A survey drone's payload bay is loaded from above, through the nose of its pod. This part closes that opening and continues the pod's surface. Sizes are in mm, x aft from the pod's nose and z up from its axis.

- Pod half width and height above the axis: 70 and 55 at x 60, 102 and 93 at x 200, 105 and 104 at x 300.
- The opening's edge, seen from the side, runs through (38, 43), (81, 27), (221, 28), (322, 34), (372, 46) and (401, 110).
- A rim inside the opening offers a seat at least 6 wide, 1.15 under the pod's outer surface.
- A spring catch sits under the crest at x 60, with four 2.2 screws at ±7.5 along and ±5.5 across. Its 2.4 finger stud slides 3.4 along x, centred 1.7 aft of x 60. Its bolt goes under the rim at the front.
- A nylon spine, 8 wide, is glued under the crest from the catch to the aft edge, where its end hooks under the rim.
- Suction in flight is up to 30 N.
- Opened before and after every flight, outdoors.
- 100 a year.

The hatch has to match a doubly curved pod, weigh little and survive being dropped on gravel. I form it from polycarbonate sheet, 1.5 mm thick, which is tough and gets its stiffness from the curvature. A hollow tool shapes the outer face, the one that must line up with the pod. The hollow has about one and a half times the area of its mouth, so the sheet thins to about 1 mm on average, the wall as drawn. The surface closes in above the seam, so the part leaves the tool.

After forming it is trimmed 0.6 mm inside the opening's edge. That leaves at least 5.4 mm of seat under it all round, and a gap that tolerates some dirt.

Four 2.5 mm holes pass the catch's 2.2 screws. The stud needs 2.4 + 3.4 = 5.8 mm of way, so it gets a plain 6.5 mm round hole, which is quicker to drill than a slot. The shell has no ribs or flanges of its own; 30 N spread over some 0.07 m² does not ask for them.

The model, in CadQuery:

```python
"""Nose hatch."""

import math
import cadquery as cq

SEAM = 0.6  # gap round a hatch
POD_LENGTH = 1460
POD_WALL = 1
POD_ROWS = [  # x, half width, depth, height
    (0, 0, 0, 0), (8, 25, 21, 20), (25, 45, 35, 35), (60, 70, 49, 55), (120, 91, 64, 77), (200, 102, 75, 93), (300, 105, 82, 104), (420, 104, 86, 111),
    (560, 101, 89, 115), (700, 97, 90, 110), (850, 91, 89, 94), (1000, 83, 83, 78), (1150, 71, 70, 62), (1300, 53, 52, 45), (1400, 38, 37, 35), (1448, 30, 30, 30), (POD_LENGTH, 28, 28, 28)]
POD_FULLNESS = [(0, 2, 2), (400, 2.8, 3.3), (900, 2.8, 3.3), (POD_LENGTH, 2, 2)]  # x, exponent of the section above and below
NOSE_HATCH = [(22, 54), (38, 43), (56, 32), (81, 27), (131, 26), (221, 28), (322, 34), (372, 46), (396, 69), (402, 96), (401, 126)]  # seams from the side: x, z
LEDGE = 6
CATCH_X = 60
CATCH_SCREWS = [(x, y) for x in (-7.5, 7.5) for y in (-5.5, 5.5)]


def smooth(rows, at, spread=lambda v: v):
    """The other columns at `at`, on curves through the rows that never overshoot them."""
    xs, at = [spread(r[0]) for r in rows], spread(at)
    k = min(max(sum(x <= at for x in xs) - 1, 0), len(rows) - 2)
    h = xs[k + 1] - xs[k]
    t, values = (at - xs[k]) / h, []
    for column in list(zip(*rows))[1:]:
        rates = [(b - a) / (v - u) for a, b, u, v in zip(column, column[1:], xs, xs[1:])]
        slopes = [rates[0], *(2 * p * q / (p + q) if p * q > 0 else 0 for p, q in zip(rates, rates[1:])), rates[-1]]
        values.append((1 + 2 * t) * (1 - t) ** 2 * column[k] + t * (1 - t) ** 2 * h * slopes[k] + t * t * (3 - 2 * t) * column[k + 1] + t * t * (t - 1) * h * slopes[k + 1])
    return values


def beside(points, distance):
    """The points of a curve, moved to its left."""
    moved = []
    for k, p in enumerate(points):
        here = cq.Vector(*p)
        behind, ahead = here - cq.Vector(*points[max(k - 1, 0)]), cq.Vector(*points[min(k + 1, len(points) - 1)]) - here
        way = (behind + ahead if k in (0, len(points) - 1) else behind * ahead.Length**2 + ahead * behind.Length**2).normalized()
        moved.append((p[0] - way.y * distance, p[1] + way.x * distance))
    return moved


def pod_section(x, inset=0):
    """Half width, depth, height and the two exponents at x, `inset` under the surface."""
    size = lambda at: smooth(POD_ROWS, max(at, 0), math.sqrt)
    radii = [max(r - inset * math.hypot(1, (b - a) / 0.2), 2.5) for r, a, b in zip(size(x), size(x - 0.1), size(x + 0.1))]
    return *radii, *smooth(POD_FULLNESS, min(x, POD_LENGTH))


def pod_z(x):
    return pod_section(x)[2]


def pod_wire(x, inset=0, count=32):
    width, depth, height, above, below = pod_section(x, inset)
    points = []
    for k in range(count):
        c, s = -math.cos(k * math.tau / count), math.sin(k * math.tau / count)
        reach, n = (height, above) if s > 0 else (depth, below)
        norm = (abs(c) ** n + abs(s) ** n) ** (1 / n)
        points.append(cq.Vector(x, width * c / norm, reach * s / norm))
    return cq.Wire.assembleEdges([cq.Edge.makeSpline(points, periodic=True, parameters=[float(k) for k in range(count + 1)])])


def pod_body(inset=0, count=30):
    first, last = 0.15 + inset, POD_LENGTH + bool(inset)
    return cq.Solid.makeLoft([pod_wire(first + (last - first) * (k / count) ** 2 * (2 - k / count), inset) for k in range(count + 1)])


def opening(seam, shift=0):
    """The room over a hatch's seam."""
    return (
        cq.Workplane("XZ", origin=(0, 150, 0))
        .spline(beside(seam, shift))
        .lineTo(seam[-1][0], 200)
        .lineTo(seam[0][0] - LEDGE, 200)
        .close()
        .extrude(300)
    )


def catch_place(x):
    """On a hatch's crest: -x toward the edge where the bolt goes under the rim."""
    slope = (pod_z(x + 1) - pod_z(x - 1)) / 2
    return cq.Plane(origin=(x, 0, pod_z(x)), xDir=(1, 0, slope), normal=(-slope, 0, 1))


# For the four screws, and the one that the bolt's slider moves in
hatch_holes = (
    cq.Workplane(catch_place(CATCH_X))
    .workplane(offset=-4)
    .pushPoints(CATCH_SCREWS)
    .circle(2.5 / 2)
    .moveTo(1.7, 0)
    .circle(6.5 / 2)
    .extrude(8)
)

cover = (
    cq.Workplane(obj=pod_body())
    .cut(cq.Workplane(obj=pod_body(POD_WALL)))
    .intersect(opening(NOSE_HATCH, SEAM))
    .cut(hatch_holes)
)

result = cover
```
